Two lugs, one above the other, hold the hinge pins of a heavy chamber door. Both should be the same piece.

Measured from the hinge axis, with the door in front:

- A steel bracket's flat face lies 25 to the left, from 48 to 115 behind the axis. The lug stays on it for good, and is faced and bored there in line with its partner.
- Pin: 12 mm, vertical, put in from outside. An M6 x 16 dog-point screw from the front locks it, with its tip 4.75 from the axis.
- The door's link turns through 90 degrees between the lugs, on bronze flanges 20 across.
- Load: the 105 kg door rests on the lower lug with 1.03 kN. Each pin also pushes sideways with up to 1.4 kN.
- An 8 mm water hose is clipped to the outer face of each lug with an M4 screw, 4 to the left and 98 behind.

Make 24 a year, for dry indoor use.

The lug is an arm that reaches 48 forward from its bracket to the hinge axis, so bending at its root decides the section. At 28 wide and 22 thick, the sideways push and the door's weight together give 1400 x 48 / 2870 + 1030 x 48 / 2260 = 45 MPa. S235 carries that with a wide margin, and it welds well. A radius of 8 eases the inner corner where the arm meets its foot.

The foot fills the 67 long seat on the bracket, which gives the weld its length.

In front of the axis the nose is 24 long. The locking screw's outer end lies at 4.75 + 16 = 20.75, so it sits sunk below the surface with its thread fully in metal.

I mill the lug from plate, but leave 1 of stock on its upper and lower faces and drill the pin hole only to 11. The program shows the lug finished, 22 thick with a 12 hole, as it is once faced and bored on the bracket. Pin hole and hose-clip hole go right through, so the same piece serves above and below.

CAD program (build123d, mm):

```python
"""Hinge lug."""

from build123d import *

ORIGIN, DOWN = Location(), Rot(180, 0, 0)
FRONT = Rot(90, 0, 0)
REAR = Rot(90, 180, 0)
RIGHT = Rot(90, 90, 0)


def raised(places, z):
    return [at * Pos(0, 0, z) for at in places]


def within(at, places):
    """The places as the piece that stands at `at` sees them."""
    return [at.inverse() * place for place in places]


def middle(span):
    return (span[0] + span[1]) / 2


def length(span):
    return span[1] - span[0]


THICK = 3
SILL_Z = 950
RAIL = 50
SILL_RAIL_Z = SILL_Z - RAIL / 2
BEARER_Y = (85, 530)
CHAMBER_W = 500
CHAMBER_D = 500
WALL = 15
AXIS_X, FACE_Y, AXIS_Z = 662, 15, 1290
AXIS_Y = FACE_Y + CHAMBER_D / 2
CENTRE = Pos(AXIS_X, AXIS_Y, AXIS_Z)
RIGHT_WALL = CENTRE * RIGHT * Pos(0, 0, CHAMBER_W / 2)
REAR_WALL = CENTRE * REAR * Pos(0, 0, CHAMBER_D / 2)
SIDE_CLIPS = [RIGHT_WALL * Pos(x, y, WALL) * Rot(0, 0, turn) for x, y, turn in ((25, -287, 90), (175, -287, 90), (-5, 120, 90), (60, -20, 180), (60, -140, 180))]
AIR_RISER_X = 480  # the air hose to the main valve
AIR_CLIPS = [REAR_WALL * Pos(AXIS_X - AIR_RISER_X, y, WALL) for y in (-130, -20)]
HINGE_X = 992
HINGE_Y = -23
LINK_SPAN = 75
LINK_H = 276
PIN_D = 12
BUSH_FLANGE = 2
LUG_W = 28
LUG_T = 22
LUG_NOSE = 24
HINGE, DOOR_PIVOT = Pos(HINGE_X, HINGE_Y, AXIS_Z), Pos(HINGE_X - LINK_SPAN, HINGE_Y, AXIS_Z)
LINK_ENDS = [side * Pos(0, 0, LINK_H / 2) for side in (DOWN, ORIGIN)]
HINGE_BUSHES = [at * end for at in (HINGE, DOOR_PIVOT) for end in LINK_ENDS]
HINGE_FLOAT = 0.5
HINGE_PINS = [at * Pos(0, 0, gap) for at, gap in zip(HINGE_BUSHES, (0, HINGE_FLOAT, HINGE_FLOAT, 0))]
HINGE_LUGS = [Pos(at.position) for at in raised(HINGE_PINS[:2], BUSH_FLANGE + LUG_T / 2)]
HINGE_PAD_SIZE, BRACKET_T, BRACKET_Y = (55, 280, 20), 20, (25, 92)
BRACKET_X = AXIS_X + CHAMBER_W / 2 + WALL + HINGE_PAD_SIZE[2]
CLIP_HOLE = Pos(13, 0, THICK)
HOSE_CLIPS = [*(lug * Pos(-17, 98) * side * Pos(0, 0, LUG_T / 2) for lug, side in zip(HINGE_LUGS, (DOWN, ORIGIN))),
              *(Pos(x, BEARER_Y[1] + RAIL / 2, SILL_RAIL_Z) * REAR for x in (970, 1010)), *SIDE_CLIPS]
SMALL_CLIPS = [*(Pos(x, BEARER_Y[1] + RAIL / 2, SILL_RAIL_Z) * REAR for x in (AIR_RISER_X, 860)), *AIR_CLIPS]
CLIP_SCREWS = [at * CLIP_HOLE for at in HOSE_CLIPS + SMALL_CLIPS]
CUT = Mode.SUBTRACT
HANGING = (Align.CENTER, Align.CENTER, Align.MAX)


def about(size):
    return (-size / 2, size / 2)


def block(xs, ys, zs, at=ORIGIN, mode=Mode.ADD):
    with Locations(at * Pos(middle(xs), middle(ys), middle(zs))):
        Box(abs(length(xs)), abs(length(ys)), abs(length(zs)), mode=mode)


def disc(d, zs, at=ORIGIN, mode=Mode.ADD):
    with Locations(at * Pos(0, 0, middle(zs))):
        Cylinder(d / 2, abs(length(zs)), mode=mode)


def drill(places, d, depth):
    """Holes from each place down its own z axis."""
    with Locations(*places):
        Cylinder(d / 2, depth, align=HANGING, mode=CUT)


with BuildPart() as lug:
    block(about(LUG_W), (-LUG_NOSE, BRACKET_Y[1] - HINGE_Y), about(LUG_T))
    block((BRACKET_X + BRACKET_T - HINGE_X, 0), (BRACKET_Y[0] - HINGE_Y, BRACKET_Y[1] - HINGE_Y), about(LUG_T))
    fillet(lug.edges().filter_by(Axis.Z).sort_by_distance((-LUG_W / 2, BRACKET_Y[0] - HINGE_Y, 0))[0], 8)
    disc(PIN_D, about(LUG_T), mode=CUT)
    disc(6, (0, LUG_NOSE), FRONT, CUT)
    drill(within(HINGE_LUGS[0], CLIP_SCREWS[:1]), 4, THICK + LUG_T)

result = lug.part
```
